The steel base of a floor-standing battery is a channel, open below between two flanges that reach 20 mm in from its front and rear, 298 mm wide and 72 mm high with 7 mm outer corners in 1.5 mm sheet, and each of its ends needs a closure that looks like one piece with it and has no raw edges at shin height. Taking the channel's end face as zero and counting outward, the box that carries the feet has its end wall at 6.5 mm and is to be joined to the closure, and an upright tongue 130 mm wide rises through the top at mid-width between 1.5 and 3.5 mm; nothing may reach beyond 10 mm. The base stands on damp garage floors, each foot brings 0.8 kN into the box, and 100,000 closures are needed a year.

A folded closure would have open corners to weld and grind, so I draw a shallow pan from DX51D. It has the channel's outline, 7 mm corners and 1.5 mm sheet, so the two edges meet flush for a butt weld that can be ground smooth.

The depth follows from the box. Its wall is at 6.5 mm, and 1.5 mm of sheet on top makes the pan 8 mm deep. The faces then touch and can be spot welded, and the pan stiffens the box above the feet.

The outer edge is rounded to 6 mm, which leaves 4.5 mm inside, three times the sheet: easy to draw and kind to shins.

A notch 132 mm wide in the top rim lets the tongue through with 1 mm at each side. It ends at 4.7 mm, 1.2 mm beyond the tongue, so the front face stays whole. Powder coating follows once the base is welded.

The model, in OpenSCAD:

```openscad
// Plinth cap, the closure of the base. Butt-welded to the channel and ground flush; its rim is notched for the tongue.
// Z points outward and Y up: the channel's end face is at z = 7.5, and its top at y = 0.

$fn = 96;

WIDTH = 585;
DEPTH = 298;
BASE_H = 72;
SHELL_L = 554;
END_W = (WIDTH - SHELL_L) / 2;
SPONGE_SET = 2;
PLATE_T = 1.5;
PLATE_OUT = SPONGE_SET + PLATE_T;
HANDLE_W = 130;
HANDLE_T = 7.5;
// the notch for the tongue, which is HANDLE_W wide and has its outer face at z = PLATE_OUT + HANDLE_T
NOTCH_W = HANDLE_W + 2;
NOTCH_OUT = PLATE_OUT + HANDLE_T + 1.2;
PLINTH_R = 7;
PLINTH_CORNER = 6;
PLINTH_T = 1.5;
PLINTH_CAP = 8;
eps = 0.01;

// A round post of radius r whose top edge is rounded by edge.
module corner_post(r, h, edge) {
    rotate_extrude()
        polygon(concat(
            [[0, 0], [r, 0]],
            [for (i = [0 : 24])
                let (a = i * 90 / 24)
                [r - edge + edge * cos(a), h - edge + edge * sin(a)]],
            [[0, h]]
        ));
}

// A block from z0 to z1 with upright corners of radius r and a rounded top edge.
module form(w, h, r, z0, z1, edge) {
    hull()
        for (x = [-1, 1], y = [-1, 1])
            translate([x * (w / 2 - r), y * (h / 2 - r), z0])
                corner_post(r, z1 - z0, edge);
}

// A pan t thick that closes an end of the channel, open toward its rim.
module drawn_pan(w, h, r, middle, rim, edge, t) {
    translate([0, middle, 0])
        difference() {
            form(w, h, r, rim, END_W, edge);
            form(w - 2 * t, h - 2 * t, r - t, rim - eps, END_W - t, edge - t);
        }
}

module plinth_pan() {
    drawn_pan(DEPTH, BASE_H, PLINTH_R, -BASE_H / 2, END_W - PLINTH_CAP, PLINTH_CORNER, PLINTH_T);
}

difference() {
    plinth_pan();
    translate([-NOTCH_W / 2, -PLINTH_CORNER, 0])
        cube([NOTCH_W, 2 * PLINTH_CORNER, NOTCH_OUT]);
}
```
